The front bearing of a small servo motor needs something to hold its outer ring in place. Datum: the end face of the bearing's hub, which is 72 across. The bearing is a 6205 (25 × 52 × 15), and its outer ring stands 0.2 proud of that face. The hub has three M4 threads on a 63 circle, evenly spaced. A shaft shoulder of 33 turns in the middle, and the bearing's inner ring and seal must stay free. The ring takes the rotor's weight and the push of a spring at the far end; allow 300 N either way. It is warm and dry inside the motor. We need 200 a year.

The ring must be clamped, but nothing that turns may be touched. A flat annulus does both. Its bore of 45 overlaps the 52 outer ring by 3.5 all round and clears the shaft's shoulder by 6. Outside it is 72, flush with the hub.

The ring stands 0.2 out of its seat, so the plate presses on the bearing before it can touch the hub. At 3 mm it is stiff enough to keep that pressure across the 5.5 mm from the ring's edge to the screw circle. Three M4 screws through 4.5 holes hold far more than 300 N.

It is laser-cut from S235, tumbled so that no burr gets into the bearing, and blackened against rust. Nothing needs turning: bore and outline locate nothing, and the sheet's own faces are flat enough.

The model, in build123d:

```python
"""Wrist motor bearing retainer.

z = 0 is the motor's flange, not the hub's end face. That face lies at z = -22.8, and the plate from -23, on the bearing's ring, to -26.
"""

import math
from typing import NamedTuple
from build123d import *

CLEARANCE = {3: 3.4, 4: 4.5, 5: 5.5, 6: 6.6, 8: 9, 10: 11, 12: 13.5, 16: 17.5, 20: 22}  # ISO 273, medium
DRILL_POINT = 0.5 / math.tan(math.radians(59))  # height of a 118 degree point, times the diameter


def polar(radius, angle, about=(0, 0)):
    return (about[0] + radius * math.cos(math.radians(angle)), about[1] + radius * math.sin(math.radians(angle)))


def ring(count, circle, start=0):
    """Spots on a pitch circle."""
    return [polar(circle / 2, start + 360 * k / count) for k in range(count)]


def face(origin, out, x_dir=None):
    """A face by a point and the way that leads out of the metal."""
    return Plane(origin, x_dir=x_dir or Vector(0, 1, 0).cross(Vector(out)), z_dir=out)


def under(z, x=0, y=0):
    return face((x, y, z), (0, 0, -1), (1, 0, 0))


class Holes(NamedTuple):
    """A pattern of like holes. d is the drill, the reamer or the thread."""

    face: Plane
    spots: list
    d: float
    depth: float
    through: bool = True
    pitch: float = 0
    reamed: bool = False
    counterbore: tuple = ()  # diameter, depth
    countersink: float = 0  # diameter


def clear(where, spots, screw, depth, **sink):
    return Holes(where, spots, CLEARANCE[screw], depth, **sink)


class Bearing(NamedTuple):
    name: str
    d: float
    od: float
    width: float
    grams: float
    track: float = 1  # depth of the groove that the balls run in


class Key(NamedTuple):
    """DIN 6885 A, and how deep it sits in its shaft."""

    width: float
    height: float
    length: float
    sunk: float

    def reach(self, shaft):
        """From the axis to the floor of the hub's keyway."""
        return shaft / 2 + self.height - self.sunk + 0.3


class Motor(NamedTuple):
    """A servo motor. z = 0 is its flange, the shaft points along +z and the plugs along +x."""

    side: float
    corners: float  # across the flange's corners
    pilot: float
    circle: float
    screw: int
    flange: float
    frame: float
    shield: float
    cover: float
    bore: float  # the stator's seat
    room: float  # the brake cover's bore
    stack: float
    rotor: float
    front: Bearing
    rear: Bearing
    shaft: tuple  # diameter, length, end thread
    key: Key
    brake: tuple  # diameter, length
    brake_key: Key
    tie: tuple  # the screws into the frame: x, y, thread, length in front, length behind
    leads: tuple  # diameter of their hole, of one insulated core, and of the pocket in which they turn
    terminal: tuple  # the power socket's housing: length, width, height
    socket: tuple  # thread, plug diameter
    spring: tuple  # the disc spring on the rear bearing: outside, inside, thickness, free height
    torque: float  # N m, rated
    amps: float  # at that torque

    @property
    def frame_end(self):
        return -self.flange - self.frame

    @property
    def shield_end(self):
        return self.frame_end - self.shield

    @property
    def joint(self):
        """Where the brake cover meets the rear shield, round the shield's spigot."""
        return self.shield_end + SPIGOT

    @property
    def end(self):
        return self.shield_end - self.cover

    @property
    def neck(self):
        """The frame's bore behind the shoulder on which the stator stops."""
        return self.bore - 4

    @property
    def lead_level(self):
        """The stator's leads leave sideways, through the rear shield."""
        return self.frame_end - self.shield / 2

    @property
    def hub(self):
        """Round the front bearing; its retainer is as wide."""
        return self.front.od + 20

    @property
    def retainer_spots(self):
        return ring(3, self.front.od + 11)

    @property
    def top_rpm(self):
        """There the winding's own voltage is nine tenths of the supply's."""
        return 0.9 * VOLTS * math.sqrt(3) * self.amps / self.torque * 30 / math.pi

    @property
    def middle(self):
        return -self.flange - self.frame / 2

    @property
    def flat(self):
        return self.side / 2 - 2

    @property
    def brake_seat(self):
        return self.rear.d - 4

    @property
    def spring_room(self):
        """Half the spring's travel is used, and the other half takes up tolerance and heat."""
        return sum(self.spring[2:]) / 2

    @property
    def mount_spots(self):
        return ring(4, self.circle, 45)

    @property
    def tie_spots(self):
        x, y = self.tie[:2]
        return [(x, y), (-y, x), (-x, -y), (y, -x)]

    @property
    def brake_spots(self):
        return ring(3, self.brake[0] - 16, 60)


B6204, B6205 = Bearing("ball bearing 6204-2RS C3", 20, 47, 14, 110), Bearing("ball bearing 6205-2RS C3", 25, 52, 15, 130)
VOLTS = 400
SMALL = Motor(130, 165, 110, 145, 8, 14, 100, 22, 35, 110, 104, 56, 66, B6205, B6204, (22, 55, 6), Key(6, 6, 36, 3.5), (84, 24), Key(5, 5, 16, 3), (57, 35, 5, 20, 50),
              (12, 2.8, 18), (46, 28, 16), (20, 28), (46.5, 30.5, 0.6, 1.5), 9.6, 7)
SPIGOT = 3
BEARING_WEB = 8
RETAINER = 3


def outline(points, plane=Plane.XY):
    """A closed polygon; a third number rounds that corner."""
    with BuildSketch() as sketch:
        with BuildLine():
            Polyline([p[:2] for p in points], close=True)
        make_face()
        for x, y, *radius in points:
            if radius:
                fillet(sketch.vertices().sort_by_distance((x, y, 0))[0], radius[0])
    return plane * sketch.sketch


def half_section(points, plane=Plane.XY):
    """(diameter, height) corners, to be revolved about the plane's normal."""
    return outline([(d / 2, *rest) for d, *rest in points], Plane(plane.origin, x_dir=plane.x_dir, z_dir=-plane.y_dir))


def hole_section(holes):
    """The hole as drill, tap or reamer leave it."""
    d, depth = holes.d, holes.depth
    mouth = [(d, 0)]
    if holes.counterbore:
        across, sink = holes.counterbore
        mouth = [(across, 0), (across, -sink), (d, -sink)]
    if holes.countersink:
        mouth = [(holes.countersink, 0), (d, (d - holes.countersink) / 2)]
    if holes.through:
        return [(0, 0), *mouth, (d, -depth), (0, -depth)]
    core, floor = core_hole(holes)
    return [(0, 0), *mouth, *[(d, -depth), (core, -depth)] * (core < d), (core, -floor), (0, -floor - core * DRILL_POINT)]


def core_hole(holes):
    """Diameter and depth of the drill that goes before a tap or reamer."""
    d = round(holes.d - holes.pitch + 0.01, 1) if holes.pitch else round(holes.d) - 0.25 if holes.reamed else holes.d
    return d, holes.depth + (0 if holes.through else 3 * holes.pitch or 2)


def places(holes, lift=0):
    """Where each hole of a pattern lies, with z out of the face."""
    return [holes.face.location * Pos(x, y, lift) for x, y in holes.spots]


def drill(*patterns):
    for holes in patterns:
        tool = Solid.revolve(half_section(hole_section(holes)).face(), 360, Axis.Z)
        with Locations(*places(holes)):
            add(tool, mode=Mode.SUBTRACT)


def bearing_zs(m):
    """Where the front and the rear bearing begin."""
    return -BEARING_WEB - m.front.width, m.shield_end + BEARING_WEB / 2


def retainer_holes(m):
    return clear(under(bearing_zs(m)[0] - RETAINER), m.retainer_spots, 4, RETAINER)


m = SMALL

with BuildPart() as retainer:
    with BuildSketch(under(bearing_zs(m)[0])):
        Circle(m.hub / 2)
        Circle((m.front.od - 7) / 2, mode=Mode.SUBTRACT)
    extrude(amount=RETAINER)
    drill(retainer_holes(m))

result = retainer.part
```
